Needed: a support that lifts a vehicle's battery tray level with the sill of its door, so that the battery slides straight out. Three stand one behind another under the tray.

1. Datum: the floor's top face, on the vehicle's centreline. The tray's underside is 50 mm above it.
2. The tray is folded steel, 408 mm wide.
3. The floor is 3 mm steel sheet. Two beams under it, 360 mm apart, carry the load.
4. The battery weighs 80 kg and may rest on one support alone as it slides. Allow three times its weight for bumps.
5. Frame feet stand 215 mm to each side of the centreline.
6. The floor can get wet.
7. Yearly need: 60.

A 3 mm floor would sag under the battery, so the bearer has to act as a beam from one floor beam to the other as well as a spacer. A rectangular tube set on edge does both. I saw it from 30 x 50 x 2 mm S235 section, and its 50 mm side gives the height without any machining.

The load is 80 x 9.81 x 3 = 2.35 kN, spread across the tray. Over 360 mm the moment is 2,350 x 0.36 / 8 = 106 N m. With a section modulus of about 3,800 mm³ that is 28 MPa.

At 408 mm it supports the tray's full width and ends 11 mm short of the frame feet. It is welded to floor and tray. The ends stay open, so coating gets in and water gets out.

CAD program (CadQuery, mm):

```python
"""Tray bearer, drawn along z from one end. y is up: the floor's top is at y = -25, the vehicle's centreline at z = 204."""

import cadquery as cq

BATTERY = (400, 580, 225)
TRAY_T = 2
BEARER = (30, 50, 2)


def square_tube(w, h, wall, length):
    r = 2 * wall
    outer = cq.Workplane("XY").rect(w, h).extrude(length).edges("|Z").fillet(r)
    bore = (
        cq.Workplane("XY")
        .rect(w - 2 * wall, h - 2 * wall)
        .extrude(length)
        .edges("|Z")
        .fillet(r - wall)
    )
    return outer.cut(bore)


TRAY_W = BATTERY[0] + 2 * TRAY_T + 4

result = square_tube(*BEARER, TRAY_W)
```
